This is the wall of a chip drum that rolls out of a dust collector, for 50 kg of chips and 1.7 kPa of suction; we make 2,000 a year. Heights count from its lower edge: a floor pan with a rim 618.4 mm across and 15 mm deep goes in at the bottom, base rails 632 mm apart pass it between 20 and 50 mm, and frame legs stand 670 mm apart above them. A sponge seal presses on its top edge at 806 mm, inside a lid skirt of 632 mm bore, and at 700 mm a window needs an opening 68 × 120 mm with ten 3.2 mm rivets: at 8° to either side, 24 and 72 mm above and below the middle, and on the centre line 72 mm above and below.

The drum is pushed around by hand, so the wall is light: 0.8 mm DC01, laser-cut, rolled to 620 mm and seam-welded. That leaves 6 mm a side between the rails. Stress from suction is only 0.0017 × 310/0.8 = 0.7 MPa, so stiffness matters more than strength.

Two beads at 275 and 552 mm divide the height into three nearly equal bands. They stand about 4 mm proud and clear the frame legs by 20 mm.

The top edge is curled outward to 5.8 mm, which gives the seal a round, safe edge. On a straight wall the curl would end 1 mm from the lid's skirt. I neck the mouth in by 5 mm first, and the gap becomes 6 mm.

The window's opening has 8 mm corners, and the rivet holes are 3.4 mm to allow for powder coat.

CAD program (build123d, mm):

```python
"""Drum shell. Rolled and seam-welded, then beaded, necked and curled."""

from build123d import *

DRUM_R, DRUM_H, DRUM_Z, DRUM_T, CURL_R = 310, 806, 60, 0.8, 2.9
BEAD_ZS, BEAD_H, BEAD_W = (335, 612), 5, 22
MOUTH_IN, MOUTH_H, MOUTH_SLOPE_H = 5, 7, 8  # the mouth is necked in, so that the lid's skirt clears its curl
MOUTH_R = DRUM_R - DRUM_T - MOUTH_IN
WINDOW_Z = 760
WINDOW_W = 68
WINDOW_H = 120
WINDOW_CORNER = 8
RIVET_ARC = 8
RIVET_PITCH = 48
RIVET_HOLE = 3.4  # for blind rivets 3.2, with room for the powder coat
WINDOW_RIVETS = [(a * RIVET_ARC, k * RIVET_PITCH) for a in (-1, 0, 1) for k in (-1.5, -0.5, 0.5, 1.5) if a or abs(k) > 1]


def on_wall(r, turn, z):
    """A place on an upright cylinder: z outward, y up, x anticlockwise along the wall."""
    return Rot(0, 0, turn) * Plane(origin=(r, 0, z), x_dir=(0, 1, 0), z_dir=(1, 0, 0)).location


def sheet_section(points, t, r):
    """Sheet t thick on the right of a line through (x, z) points, whose corners have the radius r."""
    with BuildSketch(Plane.XZ) as section:
        with BuildLine():
            FilletPolyline(*points, radius=r)
            offset(amount=t, side=Side.RIGHT)
        make_face()
    return section.sketch


def drum_wall(section):
    """A wall of this section, pierced for the window and its rivets at +x."""
    with BuildPart() as wall:
        revolve(section, axis=Axis.Z)
        with BuildSketch(on_wall(DRUM_R, 0, WINDOW_Z - DRUM_Z)):
            RectangleRounded(WINDOW_W, WINDOW_H, WINDOW_CORNER)
        extrude(amount=10, both=True, mode=Mode.SUBTRACT)
        with Locations(*[on_wall(DRUM_R, turn, WINDOW_Z - DRUM_Z + z) for turn, z in WINDOW_RIVETS]):
            Hole(RIVET_HOLE / 2, 5)
    return wall.part


r, curl_z = DRUM_R - DRUM_T, DRUM_H - CURL_R
beads = [point for z in BEAD_ZS for point in ((r, z - DRUM_Z - BEAD_W / 2), (r + BEAD_H, z - DRUM_Z), (r, z - DRUM_Z + BEAD_W / 2))]
with BuildPart() as shell:
    add(drum_wall(sheet_section([(r, 0), *beads, (r, DRUM_H - MOUTH_H - MOUTH_SLOPE_H), (MOUTH_R, DRUM_H - MOUTH_H), (MOUTH_R, curl_z)], DRUM_T, 8)))
    with BuildSketch(Plane.XZ), Locations((MOUTH_R + CURL_R, curl_z)):
        Circle(CURL_R)
        Circle(CURL_R - DRUM_T, mode=Mode.SUBTRACT)
        Rectangle(2 * CURL_R, 2 * CURL_R, align=Align.MAX, mode=Mode.SUBTRACT)
    revolve(axis=Axis.Z)

result = shell.part
```
